- Holds the eye of a breaker's opening spring at its place along a pin, which stands out sideways from a lever.
- Datum: the lever's outer face. The pin is 11.95 mm thick.
- The middle of the spring's eye must lie 18 mm from the datum, in line with its upper anchor. The eye is of 6 mm wire and gets 6.5 mm of room, between two washers of 24 x 13 x 2.5 mm.
- The spring is 30 mm across. Its coil starts 12.3 mm from the pin's axis and reaches over the pin to within 3 mm of the lever.
- The pin carries the spring's pull of up to 1,420 N. Only slight side forces reach the sleeve.
- The lever swings 37 degrees against the spring at each operation, for 10,000 operations.
- One in each breaker, 1,500 a year.

If the eye could wander along the pin, the coil would soon rub on the lever, since only 3 mm separate them. A plain tube on the pin prevents this.

Its length follows from the eye's place: 18 mm, less half the eye's room of 6.5, less one washer of 2.5, leaves 12.25 mm.

The outside diameter is limited by the coil, which overhangs the sleeve 12.3 mm from the pin's axis. At 18 mm across, the sleeve stays 3.3 mm clear of it. The wall is still 2.75 mm thick, and the ends give lever and washer a broad face to rest on.

The bore of 12.5 mm is loose on the pin. The sleeve has to keep a distance and carries none of the spring's pull, so it needs no close fit and no hardening. I turn it from free-cutting steel bar and zinc plate it. Chamfers of 0.3 mm take the burrs off both ends.

The part in build123d (millimetres):

```python
"""Spring sleeve."""

import math
from build123d import *

def about(middle, size):
    return (middle - size / 2, middle + size / 2)


WASHERS = {3: (7, 3.2, 0.5), 4: (9, 4.3, 0.8), 6: (12, 6.4, 1.6), 8: (16, 8.4, 1.6), 10: (20, 10.5, 2), 12: (24, 13, 2.5), 16: (30, 17, 3)}  # ISO 7089: outside, bore, thickness
LEVER_T = 5
PLATE_GAP = 0.5
PIN_D = 12
LATCH_X = -94
LATCH_GAP = 12
LATCH_OUT = LATCH_GAP / 2 + LEVER_T
OPENING_X = -65
OPENING_SPRING = (30, 6)
TOP = Plane.XY
FRONT = Plane.XZ
ADD = Mode.ADD
CUT = Mode.SUBTRACT


def outline(*corners):
    """A closed sketch of straights; a corner (u, v, radius) is rounded."""
    points = [Vector(*tuple(c)[:2]) for c in corners]
    ends, arcs = [], []
    for k, (c, p) in enumerate(zip(corners, points)):
        radius = (*c, 0)[2]
        back, on = (points[k - 1] - p).normalized(), (points[(k + 1) % len(points)] - p).normalized()
        half = math.radians(back.get_angle(on)) / 2
        ends.append((p + back * (radius / math.tan(half)), p + on * (radius / math.tan(half))))
        if radius:
            arcs.append((ends[-1][0], p + (back + on).normalized() * (radius / math.sin(half) - radius), ends[-1][1]))
    with BuildSketch() as sketch:
        with BuildLine():
            for arc in arcs:
                ThreePointArc(*arc)
            for (_, a), (b, _) in zip(ends, ends[1:] + ends[:1]):
                if (b - a).length > 1e-6:
                    Line(a, b)
        make_face()
    return sketch.sketch


def pad(sketch, start, end, plane=TOP, mode=ADD, draft=0):
    """Extrudes a sketch between two values of the coordinate that is square to its plane."""
    way = sum(plane.z_dir)
    extrude(plane.offset(start * way) * sketch, amount=abs(end - start), dir=plane.z_dir * math.copysign(1, way * (end - start)), taper=draft, mode=mode)


def boss(d, start, end, at=((0, 0),), plane=TOP, mode=ADD, draft=0):
    with BuildSketch() as rounds:
        with Locations(*at):
            Circle(d / 2)
    pad(rounds.sketch, start, end, plane, mode, draft)


def drill(d, start, end, at=((0, 0),), plane=TOP):
    boss(d, start, end, at, plane, CUT)


def turn(*corners, at=Location(), mode=ADD):
    """Revolves a half section of corners (radius, height) about z of the place given."""
    revolve(at * (FRONT * outline(*corners)), Axis.Z.located(at), mode=mode)


def steps(start, *lengths, lead=0.5):
    """A turned piece along z: each (diameter, up to) in turn, with chamfered ends."""
    edge, z = [], start
    for d, end in lengths:
        edge += [(d / 2, z), (d / 2, end)]
        z = end
    first, last = edge[0][0], edge[-1][0]
    turn((0, start), (first - lead, start), (first, start + lead), *edge[1:-1], (last, z - lead), (last - lead, z), (0, z))


def lead_in(d, *mouths, size=0.5):
    """Chamfers the mouths of a bore along z."""
    for z in mouths:
        turn((0, z - size), (d / 2, z - size), (d / 2 + size, z), (d / 2, z + size), (0, z + size), mode=CUT)


EYE_X, EYE_WASHER_T = about(OPENING_X, OPENING_SPRING[1] + PLATE_GAP), WASHERS[PIN_D][2]  # the room of the opening spring's eyes
outside = 18
bore = PIN_D + 0.5
length = EYE_X[0] - EYE_WASHER_T - LATCH_X - LATCH_OUT

with BuildPart() as ring:
    steps(0, (outside, length), lead=0.3)
    drill(bore, 0, length)
    lead_in(bore, 0, length, size=0.3)

result = ring.part
```
